Each upper arm of a fast three-arm robot ends in a crosspiece, from which two parallel rods hang on ball joints. Design the crosspiece.

- Ball centres: 240 mm to each side of the arm's middle plane.
- Each ball has a 16 mm neck whose flat end stands 22 mm inside the ball's centre. An M10 screw through the ball clamps it.
- The arm's end is an aluminium head, 74 mm across, bored right through for this part. An 8 mm pin along the arm's axis must fix its angle while adhesive sets.
- Up to 1.5 kN from each rod, in either direction, square to the crosspiece.
- The part moves with the arm, so every gram costs torque.
- 180 a year, in a damp hall.

Weight matters and the shape is round, so the pin is turned from 6061-T6 and anodised, with the bonded and seating faces masked. It is 436 mm long, which puts its end faces exactly on the two necks.

Bending sets the diameter. Where the pin leaves the head, the ball is 203 mm away: 1,500 × 0.203 = 305 N m. A diameter of 38.1 mm keeps that to 56 MPa. At the middle the moment is at most 1,500 × 0.240 = 360 N m, which gives 67 MPa. The load reverses as the arm moves, and over 500 million reversals 6061-T6 stands only some 95 MPa.

That leaves no room for a cross hole. With an 8 mm hole in the outermost fibre the stress at the middle would be about 100 MPa, and the hole's edge roughly doubles that to 200 MPa. This is still under the alloy's yield of some 240 MPa, but twice the stress it can bear for long, so the part could crack there. A middle 52 mm across would bear the hole, but it would add some 0.26 kg and need a larger head.

So the 8 mm pin bears on a flat instead, 0.5 mm deep and 8.7 mm wide, along the side that faces away from the arm. The flat runs out in the end tapers and has no step where a crack could start. The arm's designer is asked for a pin 16 mm long, pressed in from the head's nose only until it meets the flat; its last 4.5 mm stay outside. The flat fixes the angle but lets the part slide along its own axis, so a gauge holds both ends 181 mm out of the head while the adhesive sets.

Toward the ends the moment falls away, so the last 70 mm taper to 22 mm. That saves mass far out on the arm and still gives the 16 mm neck a full seat. Each end has an M10 thread 26 mm deep, since aluminium needs more engagement than steel.

CAD program (CadQuery, mm):

```python
"""Elbow pin."""

import math
import cadquery as cq

PITCH = {3: 0.5, 4: 0.7, 5: 0.8, 6: 1, 8: 1.25, 10: 1.5, 12: 1.75, 16: 2, 24: 3}
PAIR = 240
PIN_FLAT = 0.5  # deep, and so 8.7 wide: room for the end of the 8 mm pin
ELBOW_PIN_D = 38.1
BALL_SEAT = 22
ELBOW_TAPER = 70
BALL_THREAD = 26


def point_depth(d):
    return d / 2 / math.tan(math.radians(59))


def turned(profile):
    """Revolves (diameter, z) points."""
    return (
        cq.Workplane("XZ")
        .polyline([(d / 2, z) for d, z in profile])
        .close()
        .revolve(360, (0, 0, 0), (0, 1, 0))
    )


def tap(top, m, depth):
    """Blind threads, drilled three pitches deeper."""
    core = m - PITCH[m]
    bottom = top - depth - 3 * PITCH[m]
    return turned([
        (0, top),
        (m, top),
        (m, top - depth),
        (core, top - depth),
        (core, bottom),
        (0, bottom - point_depth(core)),
    ])


end = PAIR - BALL_SEAT
pin = turned([
    (0, -end),
    (22, -end),
    (ELBOW_PIN_D, ELBOW_TAPER - end),
    (ELBOW_PIN_D, end - ELBOW_TAPER),
    (22, end),
    (0, end),
])

thread = tap(end, 10, BALL_THREAD)
pin = pin.cut(thread).cut(thread.mirror("XY"))

flat = (
    cq.Workplane("YZ", origin=(ELBOW_PIN_D / 2 - PIN_FLAT, 0, 0))
    .rect(2 * ELBOW_PIN_D, 2 * end)
    .extrude(ELBOW_PIN_D / 2 + PIN_FLAT)
)
pin = pin.cut(flat)  # the flat runs out in the tapers

result = pin
```
